Each shoulder of a robot needs a fixed cover round the turning shaft that closes the gap between arm and side trim and keeps the trim in place; heights are from the outer face of the steel frame, along the shaft's axis. The trim, 2.5 mm thick, has its outer face at 40 mm and a slot 87 × 82 mm round the axis, along which it must stay free to shift; the bearing housing is 56 mm across up to 6 mm and 36 mm up to 47.5 mm, the shaft's flange is 44 mm across from 48 to 58 mm, and the arm is screwed to that end face and turns with it. M4 nuts sit in the frame 34 mm ahead of and behind the axis, a hand may lean on the cover with 100 N, and 240 are needed a year.

If the screws clamped the trim, it could no longer shift. Two 11 mm legs therefore stand on the steel frame and take the screws' force, while the ring's edge stops 0.3 mm above the trim. The legs pass the housing's 56 mm foot with 0.5 mm to spare.

A spigot of 81.4 mm enters the 82 mm slot. It locates the trim across the slot and leaves it free along it.

The front wall is 2.5 mm thick and ends at 56.5 mm, 1.5 mm short of the arm. Its 48 mm bore clears the turning flange by 2 mm all round. The stepped rim spreads to 140 mm over the trim, well past the slot's ends.

The screws' heads lie 12.5 mm deep, leaving a grip of 44 mm for M4 × 50. Legs, spigot and rim come out as one powder-printed PA12 piece, which is then painted.

CAD program (CadQuery, mm):

```python
"""Shoulder ring. Its edge stops just above the trim round the shoulder shaft; two legs reach through to the steel frame, whose outer face is z = 0.
TRIM_X, ARM_X and BRIDGE_X (the frame's outer face) are measured from the robot's middle."""

import cadquery as cq

PRINTED = 2.5  # wall of the printed covers
BED = 0.3  # gap to the trim, over its face and round the spigot
TRIM_X = 220
RING_D = 136
RING_SPIGOT, RING_SCREWS, RING_GRIP = 82, [(-34, 0), (34, 0)], 44
ARM_X = 238  # the flat that meets the shaft
CLEAR = {2.5: 2.9, 3: 3.4, 4: 4.5, 5: 5.5, 6: 6.6, 8: 9}  # ISO 273 clearance holes
BRIDGE_X = 180
SHOULDER = dict(bearing=(12, 28, 8), ring=(29.4, 1.3, 1.2), lug=4.8, spigot=34, barrel=36, foot=56, pcd=46, collar=16, flange=44, face=ARM_X - BRIDGE_X, hollow=7, end=-50)  # 6001, DIN 472


def outline(corners):
    """A polygon of (x, y, corner radius)."""
    points = [c[:2] for c in corners]
    s = cq.Sketch().polygon(points + points[:1])
    for x, y, r in corners:
        if r:
            s = s.reset().vertices(cq.selectors.NearestToPointSelector((x, y, 0))).fillet(r)
    return s.reset()


seat, top = TRIM_X + BED - BRIDGE_X, ARM_X - 1.5 - BRIDGE_X
r, spigot, bore = RING_D / 2, RING_SPIGOT / 2 - BED, SHOULDER["flange"] / 2 + 2

profile = outline([(bore, top, 0), (bore, top - PRINTED, 0), (spigot - PRINTED, top - PRINTED, 0), (spigot - PRINTED, seat - 4, 0), (spigot, seat - 4, 1), (spigot, top - PRINTED, 0),
                   (r - 5, top - PRINTED, 2), (r - 5, seat, 0), (r + 2, seat, 0), (r + 1, seat + 7, 2), (r - 1.5, seat + 7, 0), (r - 2, top, 4)])
legs = cq.Workplane("XY").pushPoints(RING_SCREWS).circle(5.5).extrude(top - 1)

result = (
    cq.Workplane("XZ")
    .placeSketch(profile)
    .revolve(360, (0, 0, 0), (0, 1, 0))
    .union(legs)
    .copyWorkplane(cq.Workplane("XY", origin=(0, 0, top)))
    .pushPoints(RING_SCREWS)
    .cboreHole(CLEAR[4], 2 * 3.9, top - RING_GRIP)
)
```
